An oiled felt and the small spring behind it lie in an open pocket of a plastic plate. Something has to keep them in while they travel along a fixed shaft and wipe it. Datum: the shaft's axis, x away from the track.

- Shaft: 16 mm diameter. It must never be touched, even if the part is fitted askew.
- Pocket: 12.6 mm high to x 19.5, then 7 mm high to x 26.
- Two 2.2 mm tapping screws at x 31 and 37.
- The carriage's end face has a recess for it, 20 mm high and 1.5 mm deep, and is hollow behind the screw heads.
- Load: only the push of the felt and spring. Oil and dust.
- Yearly need: 480.

With 1.5 mm of depth to live in, this is a flat piece of sheet. At 1 mm it is stiff enough for a light spring and leaves 0.5 mm to the carriage. Stainless 304 needs no coating in oil and dust. A laser cuts the outline without a tool, and tumbling takes the burrs off next to the felt.

It is 18 mm high, so it overlaps the felt's pocket by 2.7 mm above and below and still fits the recess. The outer end is round, around the screws.

Near the shaft it is cut back to a radius of 10 mm, 2 mm clear. Both screws sit at the far end, only 6 mm apart, and their 2.4 mm holes let the cover tilt a little. Over the distance to the shaft that uses up part of the gap, but more than 1 mm remains.

CAD program (build123d, mm):

```python
"""Felt cover. The part lies about the shaft's axis, and clears the shaft however it lies on its screws.

SHAFT_X, COVER_IN, COVER_X and COVER_SCREWS count from the middle of the track.
"""

from build123d import *

SHAFT_X = 50
COVER_T = 1
COVER_W = 18
COVER_IN = 57
COVER_X = 82
COVER_SCREWS = (81, 87)
COVER_HOLE = 2.4
COVER_SHAFT_R = 10

with BuildPart() as cover:
    with BuildSketch():
        with Locations((COVER_X - SHAFT_X, 0)):
            Rectangle(COVER_X - COVER_IN, COVER_W, align=(Align.MAX, Align.CENTER))
            Circle(COVER_W / 2)
        Circle(COVER_SHAFT_R, mode=Mode.SUBTRACT)
        with Locations(*[(x - SHAFT_X, 0) for x in COVER_SCREWS]):
            Circle(COVER_HOLE / 2, mode=Mode.SUBTRACT)
    extrude(amount=COVER_T)

result = cover.part
```
